In each shin of a walking robot a drive's crank moves the heel through a rod with a ball joint at either end. Please design the rod between the two joints.

With the foot level and the knee slightly bent, the ball centres are 321 mm apart, and that distance must be adjustable by a few millimetres when the foot is set square. The joints are female rod ends, M8, threaded 16 mm deep, with 36 mm from ball centre to end face. Each is locked by a thin nut, 4 mm high.

The drive gives 176 N m at peak. In the worst corner of the foot's travel the rod passes 30 mm from the drive's axis, which makes 5.9 kN in push or pull. It works indoors, but floors get mopped. Four a year.

Push decides the thickness. A steel rod of 10 mm has a second moment of area of 491 mm⁴ and buckles at π² × 210,000 × 491 / 321² = 9.9 kN, or 1.7 times the load. One of 8 mm would give way at 4.0 kN, and aluminium of 10 mm at about a third of steel's value.

The rod is cut from drawn 42CrMo4 bar, and only its ends are turned down to 8 mm and threaded. There 5.9 kN on the M8 thread's 36.6 mm² is 161 MPa. Zinc plating keeps off rust.

Its length is 274 mm, which puts about 12 mm of thread into each rod end. Each thread is 22 mm long: 12 mm engaged, 4 mm for the nut and 6 mm left over. About 4 mm of that serves for adjustment, for then the rod meets the end of the joint's 16 mm of thread.

The part in CadQuery (millimetres):

```python
"""Long rod."""

import cadquery as cq

ROD_D = 8
ROD_THREAD = 22
ROD_BODY_D = 10

half = 137

body = cq.Workplane("XY").circle(ROD_BODY_D / 2).extrude(half - ROD_THREAD, both=True)
rod = (
    cq.Workplane("XY")
    .circle(ROD_D / 2)
    .extrude(half, both=True)
    .faces("|Z")
    .edges()
    .chamfer(0.8)
    .union(body)
)

result = rod
```
